- Rear half of a clamp that holds three high-voltage cables where they come through a cabinet floor.
- Datum: the middle cable's axis at floor level; x along the row, y back, z up.
- Cables: 36 mm diameter, at x 0 and ±132.
- Behind it stand two steel tabs, front faces at y 32, centred on x ±66, 40 wide and 28 high. Each has a hole at z 18 for a 6.3 mm tapping screw that comes from the front.
- A front half closes against the cables from the other side.
- Room: x ±204, and 45 above the floor.
- In a 50 kA peak fault a cable pushes along the row with up to 0.95 kN.
- Indoors, some condensation.
- Four per lineup, 1200 a year.

The fault force acts along the row, so the seats have to be deep and well backed. Glass-filled nylon is strong enough, doesn't rust, and as a non-magnetic part it isn't heated by the cables' field.

Each seat is a half round of 36 mm that stops 1 mm short of the cable's centre, so the two halves grip the cable before they meet. Even if this half took the whole 0.95 kN, 17 × 36 mm of seat would see 1.6 MPa.

The block is 340 long and 36 high. It is cored from below to walls of about 3 mm, with 2.4 mm ribs behind each seat and at each screw, and drafted 1° for the mould. Two 7 mm holes clear the screws at z 18. The rear face lies on the tabs, so tightening the screws presses everything against steel.

The part in CadQuery (millimetres):

```python
"""Rear cleat."""

import cadquery as cq

WIDTH = 420
MID = WIDTH / 2
MOULDED, DRAFT = 3, 1  # wall and draft of the mouldings
POLES_X = (MID - 132, MID, MID + 132)
CABLE_D = 36
BETWEEN_X = (MID - 66, MID + 66)  # half way from pole to pole
CLEAT_HALF = 170
CLEAT_DEEP = 32
CLEAT_HIGH = 36
CLEAT_GAP = 1
CLEAT_SCREW_Z = 18
CLEAT_HOLE = 7
CLEAT_BOSS = 13


def drafted(u0, u1, v0, v1, radius, start, end):
    """Extrudes a rounded rectangle along z, narrowing from start to end."""
    sketch = cq.Sketch().rect(u1 - u0, v1 - v0).vertices().fillet(radius)
    return (
        cq.Workplane("XY", origin=((u0 + u1) / 2, (v0 + v1) / 2, start))
        .placeSketch(sketch)
        .extrude(end - start, taper=DRAFT)
    )


seats, screws, boss = [x - MID for x in POLES_X], [x - MID for x in BETWEEN_X], CLEAT_BOSS / 2
ribs = sorted(seats + screws + [1.5 - CLEAT_HALF, CLEAT_HALF - 1.5])

# Half of the cleat for three cables, cored from below
cleat = drafted(-CLEAT_HALF, CLEAT_HALF, -10, CLEAT_DEEP, 4, 0, CLEAT_HIGH)
cleat = cleat.cut(
    cq.Workplane("XY", origin=(-CLEAT_HALF, -10, 0))
    .box(2 * CLEAT_HALF, CLEAT_GAP + 10, CLEAT_HIGH, centered=False)
)
cleat = cleat.cut(
    cq.Workplane("XY").pushPoints([(x, 0) for x in seats]).circle(CABLE_D / 2).extrude(CLEAT_HIGH)
)

pockets = cq.Workplane("XY")
for x0, x1 in zip(ribs, ribs[1:]):
    pockets = pockets.union(
        drafted(
            x0 + 1.2, x1 - 1.2, CLEAT_GAP + MOULDED - 0.3, CLEAT_DEEP - MOULDED, 2.5, 0, CLEAT_HIGH - MOULDED
        )
        .faces(">Z")
        .edges()
        .fillet(MOULDED / 2)
    )
for x in seats:
    pockets = pockets.cut(
        cq.Workplane("XZ", origin=(x, 0, 0))
        .polyline([
            (0, 0),
            (CABLE_D / 2 + MOULDED - 0.3, 0),
            (CABLE_D / 2 + MOULDED + 0.3, CLEAT_HIGH),
            (0, CLEAT_HIGH),
        ])
        .close()
        .revolve(360, (0, 0, 0), (0, 1, 0))
    )
for x in screws:
    low = CLEAT_SCREW_Z - boss
    pockets = pockets.cut(
        cq.Workplane("XZ")
        .polyline([
            (x - boss - 0.5, CLEAT_HIGH),
            (x - boss, low),
            (x + boss, low),
            (x + boss + 0.5, CLEAT_HIGH),
        ])
        .close()
        .extrude(-CLEAT_DEEP)
        .edges("|Y and <Z")
        .fillet(boss - 0.2)
    )
cleat = cleat.cut(pockets)

for x in screws:
    cleat = cleat.cut(
        drafted(
            x - boss + 2, x + boss - 2, CLEAT_GAP + MOULDED, CLEAT_DEEP - MOULDED - 0.5, 1,
            CLEAT_HIGH, CLEAT_SCREW_Z + boss,
        )
    )
cleat = cleat.cut(
    cq.Workplane("XZ")
    .pushPoints([(x, CLEAT_SCREW_Z) for x in screws])
    .circle(CLEAT_HOLE / 2)
    .extrude(-CLEAT_DEEP)
)

result = cleat
```
